We need the ring that holds a screw-on paint bottle under the lid of a spray gun, 100,000 a year. Heights are measured down from the lid's seam, radii from the bottle's axis.

The lid is PP, 86 mm across. A lip on it, 41.5 mm in radius, reaches 2.8 mm below the seam. The bottle's neck has a right-hand outside thread of pitch 5 mm, 77.2 mm across the root and 81.2 mm across the crest; its ridge climbs from 12.9 to 5.4 mm below the seam. Blown necks vary, so the threads should overlap well.

Bottle pressure and weight pull down with 107 N. The joint to the lid is permanent and airtight.

A springy latch tongue on the lid passes outside the ring, 45.5 to 51.5 mm from the axis, with its underside about 2.2 mm below the seam near its free end. It lies on the handle's side and runs across the gun; seen from the handle, its free end catches 10 mm to the left of the axis. A thumb pushes it down; it lets go after 1.7 mm and must not be bent much further.

Our moulds have no unscrewing cores.

The thread has to be deep, yet leave the mould in a straight pull. I give it 0.95 of a turn, so that it never lies above itself, and core and cavity can meet along its crest. The crest is 78 mm across in an 82 mm bore: 1.6 mm of overlap with the bottle, and 0.4 mm of play at crest and root.

The ring is injection-moulded PP, like the lid, so the two can be welded ultrasonically. The top of the bore is open to 41.6 mm radius as a lead-in for the lip. Below that it narrows to 41.2 mm, so 0.3 mm melts over a height of 1.5 mm. That band is 388 mm² and carries 107 N at 0.28 MPa.

The wall is 2 mm at the bore. Outside, a small wedge stands under the latch tongue with its top 4.4 mm below the seam. It stops the tongue after about 2.2 mm, past the 1.7 mm that frees it.

The part in CadQuery (millimetres):

```python
"""Lid ring. z points up along the bottle's axis, with the lid's seam at -64.6; x points to the handle, y to the right as seen from there."""

import cadquery as cq

LID_R, LID_BORE_R = 43, 41
LID_SEAM = -64.6
LID_FOOT = -85
LID_LIP_R = 41.5
WELD_SHEAR = 0.3
BOTTLE_THREAD, BOTTLE_OVERLAP, RING_TURNS = (5, 39.8, -77.5, 0.36), 1.6, 0.95  # 2 deep, with 0.4 of play at crest and root
LATCH_X = 45.5
LATCH_STOP_Z = -69
ARM_W = 10


def thread(size, root, crest, turns):
    """A right-hand ridge about z. An inside ridge lies just behind the outside one, flank on flank."""
    pitch, radius, start, slope = size
    way = 1 if crest > root else -1
    half = lambda r: 0.2 * pitch - way * slope * (r - radius)
    edge = crest - 0.1 * way
    corners = [(root, -half(root)), (edge, -half(edge)), (crest, 0), (edge, half(edge)), (root, half(root))]
    helix = cq.Wire.makeHelix(pitch, pitch * turns, radius)
    ridge = cq.Workplane("XZ").polyline(corners).close().sweep(helix, isFrenet=True)
    return ridge.translate((0, 0, start))


def flank(size):
    """From the middle of an outside ridge to the middle of the inside ridge that bears on it."""
    return 0.4 * size[0] + 0.02


# under the middle of the bottle's thread
ring_thread = (
    thread(BOTTLE_THREAD, LID_BORE_R + 0.4, BOTTLE_THREAD[1] - BOTTLE_OVERLAP / 2, RING_TURNS)
    .rotate((0, 0, 0), (0, 0, 1), 90)
    .translate((0, 0, BOTTLE_THREAD[0] / 4 - flank(BOTTLE_THREAD)))
)

# welded under the lid, so that its one deep turn of thread needs no unscrewing core
ring = (
    cq.Workplane("YZ")  # drawn as moulded: a lead-in for the lid's lip, then the shoulder that melts
    .polyline([
        (LID_BORE_R + 0.15, LID_FOOT), (LID_R - 0.1, LID_FOOT), (LID_R + 0.1, LATCH_STOP_Z), (LID_R, LID_SEAM), (LID_LIP_R + 0.1, LID_SEAM),
        (LID_LIP_R + 0.08, LID_SEAM - 1), (LID_LIP_R - WELD_SHEAR, LID_SEAM - 1.3), (LID_BORE_R, BOTTLE_THREAD[2] + 1.5),
    ])
    .close()
    .revolve(360, (0, 0, 0), (0, 1, 0))
    .union(ring_thread)
)

# stop under the latch's tongue
stop = cq.Workplane("YX", origin=(LATCH_X, 1 - ARM_W, LATCH_STOP_Z)).rect(2, 9.2).extrude(6, taper=1)
below = (
    cq.Workplane("XZ")
    .polyline([(LID_R - 4, LATCH_STOP_Z - 7), (LID_R + 10, LATCH_STOP_Z - 7), (LID_R + 10, LATCH_STOP_Z)])
    .close()
    .extrude(2 * ARM_W, both=True)
)

result = ring.union(stop.cut(below))
```
